A 0.7 kg loudspeaker rides outside one leaning leg of a drone, parallel to it. With heights up the leg from the skid's axis and distances outward from the leg's axis, two clamps on the leg offer flat seats 12.5 mm out, with M4 button-head bolts (heads 2.2 mm high) at heights 80 and 145; the loudspeaker's underside is at height 44, its case reaches from 18 to 90 mm out, and its two M4 threads lie 38 mm out, 12 mm to the front, and 58 mm out, 12 mm to the rear. Landings shake it with 3 g, outdoors, and 30 such supports are needed a year.

The seats are upright and the loudspeaker wants a shelf, so the part is an L: one laser-cut blank with two countersinks, and one bend. I use 5052-H32, which takes the 3.5 mm inside radius without cracking, 3.04 mm thick and anodised.

The back lies on both seats and rises to 160 mm, past the upper bolt. Its outer face is 15.5 mm out, so the case clears it by 2.5 mm. Button heads would fill 2.2 mm of that gap and leave 0.3 mm, and a bend closed by 1°, which is within the trade's tolerance, takes 1.8 mm at the upper bolt and would press the case onto its head. So both holes in the back are countersunk from the outer face, 90° and 9 mm wide, for flush M4 countersunk screws; 1° then takes 2.0 mm of the 2.5 mm at the back's top, and the case stays clear. I ask the clamps' designer to replace the two button-head bolts with stainless countersunk screws M4 x 35, ISO 10642. Their length includes the head, so they reach as far into the nuts as button-head bolts M4 x 35. The shelf's top is at 44 mm and reaches 70 mm out, beyond the farther screw. It needn't run the full depth of the case.

At 3 g the loudspeaker weighs 21 N, about 40 mm from the back, which bends the corner with 0.8 N m. A width of 60 mm gives 92 mm³ and 9 MPa, and also leaves room round the screws, which are 24 mm apart front to back. The free corners are rounded 5 mm, because hands pass there.

CAD program (FreeCAD, mm):

```python
"""Payload bracket."""

import math

import FreeCAD as App
import Part
from FreeCAD import Vector

THICK_SHEET = 3.04
CLEAR = {2: 2.4, 3: 3.4, 4: 4.5, 5: 5.5}  # clearance holes by screw size
STRUT_Y = 63
LEG_D = 19.05
SADDLE_D = 25
SPEAKER_W = 108
SPEAKER_CASE = (72, 128)
SPEAKER_SCREWS = [(38, -STRUT_Y - 12), (58, -STRUT_Y + 12)]
SHELF_W = SPEAKER_W - SPEAKER_CASE[1] / 2
BRACKET_W, BRACKET_TOP, BRACKET_REACH, BRACKET_BOLTS, BRACKET_BEND, SHEET_CORNER = 60, 160, 70, (80, 145), 3.5, 5
BRACKET_SINK_D = 9  # for flush M4 countersunk screws, 90 degrees

inner, outer = (SADDLE_D / 2 + THICK_SHEET, SHELF_W), (SADDLE_D / 2, SHELF_W - THICK_SHEET)


def point(x, z):
    """A point of the profile, on the bracket's low y side."""
    return Vector(x, -BRACKET_W / 2, z)


def bend(r):
    """The start, middle and end of a bend arc, from the back to the shelf."""
    x, z = inner[0] + BRACKET_BEND, inner[1] + BRACKET_BEND
    d = r * math.sqrt(0.5)
    return point(x - r, z), point(x - d, z - d), point(x, z - r)


outer_bend = bend(BRACKET_BEND + THICK_SHEET)
inner_bend = bend(BRACKET_BEND)
shelf = Part.makePolygon([outer_bend[2], point(BRACKET_REACH, outer[1]), point(BRACKET_REACH, inner[1]), inner_bend[2]])
back = Part.makePolygon([inner_bend[0], point(inner[0], BRACKET_TOP), point(outer[0], BRACKET_TOP), outer_bend[0]])
profile = Part.Wire(
    [Part.Arc(*outer_bend).toShape()]
    + shelf.Edges
    + [Part.Arc(*reversed(inner_bend)).toShape()]
    + back.Edges
)
bracket = Part.Face(profile).extrude(Vector(0, BRACKET_W, 0))

# the sheet's corners are the only edges as long as the sheet is thick
corners = [e for e in bracket.Edges if abs(e.Length - THICK_SHEET) < 1e-4]
bracket = bracket.makeFillet(SHEET_CORNER, corners)

holes = []
for z in BRACKET_BOLTS:
    holes.append(Part.makeCylinder(CLEAR[4] / 2, LEG_D, Vector(0, 0, z), Vector(1, 0, 0)))
    # countersinks in the back's outer face
    holes.append(Part.makeCone(0, BRACKET_SINK_D, BRACKET_SINK_D, Vector(inner[0] - BRACKET_SINK_D / 2, 0, z), Vector(1, 0, 0)))
for x, y in SPEAKER_SCREWS:
    holes.append(Part.makeCylinder(CLEAR[4] / 2, SHELF_W, Vector(x, y + STRUT_Y, 0)))

result = bracket.cut(holes)
Part.show(result)
```
